- Carries one motor of a crash-prone quadcopter; pilots replace it at the field, and one spare should fit all four corners.
- Datum: motor axis, with the body along -x.
- Motor on top: M3 screws from below on a 16 mm circle, at 45 degrees to the arm; 19 mm motors should fit too. The screws are 8 mm long and should reach 3 mm into the motor. The shaft's end needs an opening below.
- Body: M3 screws at x = -73 and -92, on the centre line. The arm lies on a plate that ends at x = -66.5, and 8.5 mm standoff feet press on it from above. It must come off with the inner screw still in place.
- Three 1.7 mm leads run along either edge.
- Worst load: 100 N upward at the motor, without a lasting bend.
- 1,600 a year, plus spares. Keep it light.

An 8 mm screw with 3 mm in the motor makes the arm 5 mm thick. To fit every corner, it is symmetrical about its centre line.

The root is 13 mm wide. The outer screw has a closed hole; the inner one has a 3.2 mm slot, open at the end, so the arm slides off a slackened screw.

The shank is 10 mm wide. A pocket 4 mm deep lightens it from below: 3.6 mm wide at x = -57 and 5.6 mm at x = -40, so the walls grow with the bending moment. At x = -57 the knock gives 5,700 N mm on 29.6 mm³, or about 190 MPa. In 7075-T6, with 500 MPa yield, that leaves a factor of 2.6. I mill it from sheet with the rolling direction along the shank.

Four radial slots take both motor circles, and a 7 mm hole clears the shaft. A small three-cornered window pierces the tip.

The model, in build123d:

```python
"""Arm."""

import math
from build123d import *

ARM_T = 5
EDGE = 0.4  # chamfer round the arm's upper outline
M3_CLEAR = 3.2
LEAD_IN = 0.3  # chamfer on each screw hole, on the side where the screw enters


def along(point, angle, distance):
    return point[0] + distance * math.cos(math.radians(angle)), point[1] + distance * math.sin(math.radians(angle))


ARM_REACH, ARM_PITCH = 92, 19  # from the inner arm screw to the motor, and to the outer arm screw
MOTOR_PCD, MOTOR_PCD_WIDE = 16, 19  # the two standard M3 motor patterns
MOTOR_HOLES = [along((0, 0), turn, MOTOR_PCD / 2) for turn in (45, 135, 225, 315)]
SHANK_W, ROOT_W, ROOT_END = 10, 13, ARM_REACH + 4
ARM_RIM = [(1 - ROOT_END, 1 - ROOT_W / 2, 1), (-73, 3 - ROOT_W / 2, 3), (-66.5, -5 - SHANK_W / 2, -5), (-29, -25 - SHANK_W / 2, -25),
           (-8, -5.5, 6), (0.8, -11.3, -3), (6.2, -6.2, 4.2), (20.5, -1.3, 2)]
ARM_FORK = [(1 - ROOT_END, M3_CLEAR / 2 + 1, 1), (-ARM_REACH, 0, -M3_CLEAR / 2), (1 - ROOT_END, -M3_CLEAR / 2 - 1, 1)]  # open inner slot
ARM_HOLES = [(ARM_PITCH - ARM_REACH, 0), *MOTOR_HOLES]
GUARD_WINDOW = [(12, -2.9, 1.6), (18.6, 0, 1.6), (12, 2.9, 1.6)]
SHAFT_RELIEF = 7
ARM_FLOOR = 1
POCKET_R = 1.7
ARM_POCKETS = [[(-87, -4), (-79, -2.4)],  # halves about the arm's centre line
               [(-57, -1.8), (-40, -2.8)],  # the shank's walls thicken with the bending moment
               [(-38.8, -2.9), (-26, -3.3), (-10.5, -8.4), (-10, -3.5), (-5, -2)]]


def outline(circles):
    """The face inside a belt that runs round the circles: arcs, joined by their tangents."""
    pairs = zip(circles, circles[1:] + circles[:1])
    leave = [math.atan2(b[1] - a[1], b[0] - a[0]) - math.asin((b[2] - a[2]) / math.dist(a[:2], b[:2])) for a, b in pairs]
    arcs = []
    for k, (x, y, r) in enumerate(circles):
        way = math.copysign(1, r)
        turn = way * (way * (leave[k] - leave[k - 1]) % math.tau)
        arcs.append([(x + r * math.sin(leave[k - 1] + f * turn), y - r * math.cos(leave[k - 1] + f * turn)) for f in (0, 0.5, 1)])
    edges = []
    for arc, following in zip(arcs, arcs[1:] + arcs[:1]):
        edges += [Edge.make_three_point_arc(*arc), Edge.make_line(arc[2], following[0])]
    return Face(Wire(edges))


def upper_rim(builder):
    return builder.faces().sort_by(Axis.Z)[-1].outer_wire().edges()


def pockets(depth, across=(), paired=()):
    """The room of an underside's pockets, from their corners; paired ones, of which the arm has none, get a twin mirrored from x to -x."""
    with BuildPart() as room:
        with BuildSketch() as plan:
            for corners in [*across, *paired, *[[(-x, y) for x, y in left[::-1]] for left in paired]]:
                Polygon(*corners, align=None)
            fillet(plan.vertices(), POCKET_R)
        extrude(amount=depth)
    return room.part


DOWN = Rot(180, 0, 0)

with BuildPart() as arm:
    with BuildSketch():
        add(outline(ARM_RIM + [(x, -y, r) for x, y, r in ARM_RIM[::-1]] + ARM_FORK))
    extrude(amount=ARM_T)
    chamfer(upper_rim(arm), EDGE)
    with BuildSketch():
        add(outline(GUARD_WINDOW))
        with PolarLocations((MOTOR_PCD + MOTOR_PCD_WIDE) / 4, 4, 45):
            SlotCenterToCenter((MOTOR_PCD_WIDE - MOTOR_PCD) / 2, M3_CLEAR)
    extrude(amount=ARM_T, mode=Mode.SUBTRACT)
    add(pockets(ARM_T - ARM_FLOOR, [half + [(x, -y) for x, y in half[::-1]] for half in ARM_POCKETS]), mode=Mode.SUBTRACT)
    Hole(SHAFT_RELIEF / 2)
    with Locations(ARM_HOLES), Locations(DOWN):
        CounterSinkHole(M3_CLEAR / 2, M3_CLEAR / 2 + LEAD_IN, counter_sink_angle=90)

result = arm.part
```
